Needed: 40,000 a year of a finger-tight fitting that locks a 3.2 mm tube in a bottle cap's port. Loosened, it must let the tube slide. Heights are from the port's floor.

- Port: 1/4-28 UNF in PTFE, mouth 8.5 mm up, full thread from 1.4 mm up to the mouth
- A loose ferrule stands on the floor: 5.15 mm across up to 2.2 mm, then a 30° cone (included angle) to a nose 4.3 mm across at 3.48 mm. Its bore has 0.03 mm of play a side on the tube
- Tightening must press the ferrule down and close its nose by at least 0.1 mm a side
- Neighbouring fittings stand 12.25 mm away, centre to centre, as does a 12.5 mm valve, so stay within 11 mm across
- Finger torque to 0.3 N m
- Solvent splashes; 121 °C autoclave

At 0.3 N m the hollow shank, 5.3 mm at the thread's root round a bore of up to 3.9 mm, carries about 14 MPa of shear. PP would be near its limit, so the nut is injection moulded in PEEK, with two jaws forming the thread.

The tip has a 60° seat, 4.8 mm wide at its mouth. It is blunter than the ferrule's 30° cone, so it meets the nose first and wedges it shut. The last 0.25 mm of travel closes it by 0.25 × tan 30° = 0.14 mm a side.

The tube runs in a 3.45 mm bore. A tapered passage above leads it in and suits a stepped core pin. The tip is chamfered 0.5 mm, to the thread's root.

The head is 9.6 mm across and 10 mm high, which leaves 2.65 mm to the next nut. It is cored to 5.6 mm for walls of about 2 mm, and 36 shallow vee grooves give grip. The shank is 14 mm long.

The model, in CadQuery:

```python
"""Blue nut."""

from math import radians, tan
import cadquery as cq

DRAFT = 1
ROUND = 0.5
WALL = 2
UNF_D = 6.35
NUT_D = 9.6
NUT_H = 10
GRIPS = 36
GRIP_DEPTH = 0.2
NUT_MOUTH = 5.6
SHANK = 14
TUBE = 3.2  # the tube that this colour takes
TUBE_PLAY, GUIDE_D, GUIDE_Z, FUNNEL_H, SEAT_D, SEAT_ANGLE = 0.25, 3.6, 6, 1, 4.8, 30


def lean(length, angle=DRAFT):
    return abs(length) * tan(radians(angle))


def turned(*points):
    """A round solid on the axis, from the (radius, z) points of its half section."""
    return cq.Workplane("XZ").polyline(points).close().revolve(360, (0, 0, 0), (0, 1, 0))


# 1/4-28 flangeless nut; z = 0 is its tip.
bore = TUBE + TUBE_PLAY
floor, top = SHANK + WALL, SHANK + NUT_H

nut = turned(
    (0, 0),
    (UNF_D / 2 - ROUND, 0),  # to the thread's root
    (UNF_D / 2, ROUND),
    (UNF_D / 2, SHANK),
    (NUT_D / 2, SHANK),
    (NUT_D / 2 - lean(NUT_H), top),
    (0, top),
)
# the shank's root and the top rim
nut = (
    nut.edges("%CIRCLE")
    .filter(lambda e: e.Center().z > SHANK - 0.01 and e.radius() < NUT_D / 2 - 0.01)
    .fillet(ROUND)
)

mouth = turned(
    (0, floor),
    (NUT_MOUTH / 2 - lean(top - floor), floor),
    (NUT_MOUTH / 2, top),
    (0, top),
).faces("<Z").edges().fillet(ROUND)

passage = turned(
    (0, 0),
    (SEAT_D / 2, 0),
    (bore / 2, (SEAT_D - bore) / 2 / lean(1, SEAT_ANGLE)),  # closes the ferrule
    (bore / 2, GUIDE_Z - FUNNEL_H),
    (GUIDE_D / 2, GUIDE_Z),
    (GUIDE_D / 2 + lean(floor - GUIDE_Z), floor),
    (0, floor),
)

# vee grooves
groove = (
    cq.Workplane("XY")
    .box(1, 1, NUT_H + 1, centered=(False, False, True))
    .rotate((0, 0, 0), (0, 0, 1), -45)
    .translate((0, 0, NUT_H / 2))
    .rotate((0, 0, 0), (0, 1, 0), -DRAFT)
    .val()
)
grooves = (
    cq.Workplane("XY", origin=(0, 0, SHANK))
    .polarArray(NUT_D / 2 - GRIP_DEPTH, 0, 360, GRIPS)
    .eachpoint(lambda loc: groove.moved(loc), useLocalCoordinates=True)
)

result = nut.cut(mouth).cut(passage).cut(grooves)
```
